Design the piece that holds the elbow drive of a humanoid's left arm at the end of its upper arm. The datum is the elbow's axis where it crosses the arm's middle plane; outward is plus.

- Upper arm: a 33 mm round end face, 44 mm above the axis and 14 mm behind it, with a 14 mm recess 2.5 mm deep, three tapped M4 holes on 23 mm and a 3 mm dowel on 25 mm that stands out 3.5 mm. Leads come down its middle.
- Drive: 60 mm across, from -30 to +30, output outward. Its back has four M3 holes, two M2.5 screw heads and two dowels, 2.8 mm proud, all on 55 mm, and a loop of leads in the middle. A plug enters the rim at the back through a notch 19 mm wide, on the side toward the upper arm.
- The forearm's bracket turns round the drive at a radius of 37 mm. Folded by 135 degrees, its edge stands 19 mm ahead of the axis and 33 mm above.
- Elbow torque: 24 N m peak.
- 1,000 a year.

At 1,000 a year a forging die for one hand pays back slowly, so I mill this from 6061 block.

The body is a barrel with a 60.1 mm bore and a wall of about 2 mm. The drive slides in from outside onto a 3 mm floor, which takes its screws and dowels. A 41 mm hole in the floor leaves room for the loop of leads, and a 19 mm window admits the plug.

A 33 mm foot rises to the upper arm, with a 13.97 mm spigot. Its screws can only be reached from inside, so 7.5 mm holes run on through the barrel's far wall; the sleeve goes on first and the drive after. A 6 mm slot leads the cores from the foot's middle to the back.

Between barrel and foot the front corner ends 8 mm ahead of the axis. At 20 mm it would meet the folded bracket's edge, which stands at 19 mm.

The model, in FreeCAD:

```python
"""Left elbow sleeve."""

import math
import FreeCAD as App
import Part
from FreeCAD import Vector

ELBOW_AHEAD, ELBOW_OFFSET = 14, 44  # the elbow stands ahead of the arm's line; its axis to its foot

# The small joint module
od, circle = 60, 55
stack, coil, gear_end = 14, 4, 25
out_circle, out_count = 23, 3
pilot, flange = 14, 33
dowel_circle, dowel_angle = 25, 85
face, wall = 30, 2
notch = 19
coil_end = gear_end + 0.5 + coil + stack + coil
length = coil_end + 12.5

REAR_ANGLES = range(45, 360, 90)
LID_ANGLES = (90, 270)
DOWEL_ANGLES = (30, -30)
SPIGOT = 2.2
SPIGOT_PLAY = 0.03
DOWEL_SLIP = 3.03
DOWEL_OUT = 3.5
ARM_T = 6
SLEEVE_FLOOR = 3
BORE_PLAY = 0.1
HUB_BORE = 41
WAY_W = 6
PLUG_WINDOW = 9.5
X, Z = Vector(1, 0, 0), Vector(0, 0, 1)
CLEAR = {3: 3.4, 4: 4.5}
COUNTERBORE = {4: 7.5}
CENTRE = [(0, 0)]


def side(origin, out, along):
    """A face of a piece: its z points out of the material."""
    return App.Placement(origin, App.Rotation(along, out.cross(along), out, "ZXY"))


def ring(d, angles):
    return [(d / 2 * math.cos(math.radians(a)), d / 2 * math.sin(math.radians(a))) for a in angles]


def posts(plane, spots, d, height, start=0):
    return [Part.makeCylinder(d / 2, height, Vector(x, y, start)).transformed(plane.toMatrix()) for x, y in spots]


def holes(plane, spots, d, depth, start=0):
    return posts(plane, spots, d, depth, start - depth)


def reamed(plane, spots, depth, d=DOWEL_SLIP):
    """Blind dowel holes, drilled on past the reamer."""
    return holes(plane, spots, round(d) - 0.2, depth + 1) + holes(plane, spots, d, depth)


def seat(plane, d, depth, lead=0.5):
    """A bore with its lead-in."""
    cone = Part.makeCone(d / 2, d / 2 + lead, lead, Vector(0, 0, -lead))
    return holes(plane, CENTRE, d, depth) + [cone.transformed(plane.toMatrix())]


def spigot(plane, d, height=SPIGOT, lead=0.4):
    cone = Part.makeCone(d / 2, d / 2 - lead, lead, Vector(0, 0, height - lead))
    return posts(plane, CENTRE, d, height - lead) + [cone.transformed(plane.toMatrix())]


def eye(x0, r, points, amount):
    """A round eye about the X axis, whose tangents run out to points, given anticlockwise."""
    first, last = (math.atan2(z, y) + way * math.acos(r / math.hypot(y, z)) for (y, z), way in ((points[0], -1), (points[-1], 1)))
    start, end, far = (Vector(x0, r * math.cos(a), r * math.sin(a)) for a in (first, last, last + (first - last) % math.tau / 2))
    lines = Part.makePolygon([start] + [Vector(x0, y, z) for y, z in points] + [end])
    arc = Part.Arc(end, far, start).toShape()
    return Part.Face(Part.Wire(lines.Edges + [arc])).extrude(X * amount)


rise, shift, ledge = ELBOW_OFFSET, ELBOW_AHEAD, 0.5
least = 8  # the folded fork passes its front corner
r, half = od / 2 + wall, flange / 2
sleeve_back = face - length - SLEEVE_FLOOR

# Where the module's cable notch points in its sleeve: at the foot
notch_way = Vector(0, shift, math.sqrt((od / 2) ** 2 - shift ** 2)).normalize()

foot = side(Vector(0, shift, rise), Z, Vector(-1, 0, 0))
mouth = side(Vector(face - 3, 0, 0), X, notch_way)
back = side(Vector(sleeve_back, 0, 0), Vector(-1, 0, 0), notch_way)

# A barrel along X for the module, with its foot rise above the axis
sleeve = eye(sleeve_back, r, [(max(shift + half + ledge, least), r + 0.5), (min(shift - half - ledge, -least), r + 0.5)], length)
sleeve = sleeve.fuse(posts(foot, CENTRE, flange, rise - r - 0.5, r + 0.5 - rise) + spigot(foot, pilot - SPIGOT_PLAY))
sleeve = sleeve.removeSplitter()

# The bore for the module, which is screwed on by its back
cuts = seat(mouth, od + BORE_PLAY, length - 3)
cuts += holes(mouth, CENTRE, HUB_BORE, 2 * length)
cuts += holes(back, ring(circle, REAR_ANGLES), CLEAR[3], SLEEVE_FLOOR)
cuts += holes(back, ring(circle, LID_ANGLES), 5.5, SLEEVE_FLOOR)
cuts += holes(back, ring(circle, DOWEL_ANGLES), DOWEL_SLIP, SLEEVE_FLOOR)

# window for the bus plug, which is laid in from behind once the module is home
window = Part.makeBox(od, notch, PLUG_WINDOW, Vector(0, -notch / 2, -PLUG_WINDOW))
cuts.append(window.transformed(back.toMatrix()))

# The output's bolts. None lies on +x, where the cable leaves.
step = 360 // out_count
out_spots = ring(out_circle, range(step // 2, 360, step))
cuts += holes(foot, out_spots, CLEAR[4], ARM_T)
cuts += reamed(foot, ring(dowel_circle, (-dowel_angle, dowel_angle)), DOWEL_OUT + 0.5)  # a piece that is mirrored has the hole on both sides
cuts += holes(foot, out_spots, COUNTERBORE[4], rise + r, -ARM_T)  # the screws go in through the far wall

# cable way
inside = math.sqrt((od / 2) ** 2 - (abs(shift) + WAY_W / 2) ** 2) - 0.5
near, far = shift - WAY_W / 2, shift + WAY_W / 2
lines = Part.makePolygon([
    Vector(0, far, inside),
    Vector(-length, far, inside),
    Vector(-length, near, inside),
    Vector(0, near, inside),
])
end = Part.Arc(Vector(0, near, inside), Vector(WAY_W / 2, shift, inside), Vector(0, far, inside)).toShape()
cuts.append(Part.Face(Part.Wire(lines.Edges + [end])).extrude(Z * (rise + SPIGOT - inside)))

for tool in cuts:
    sleeve = sleeve.cut(tool)

result = sleeve.removeSplitter()
Part.show(result)
```
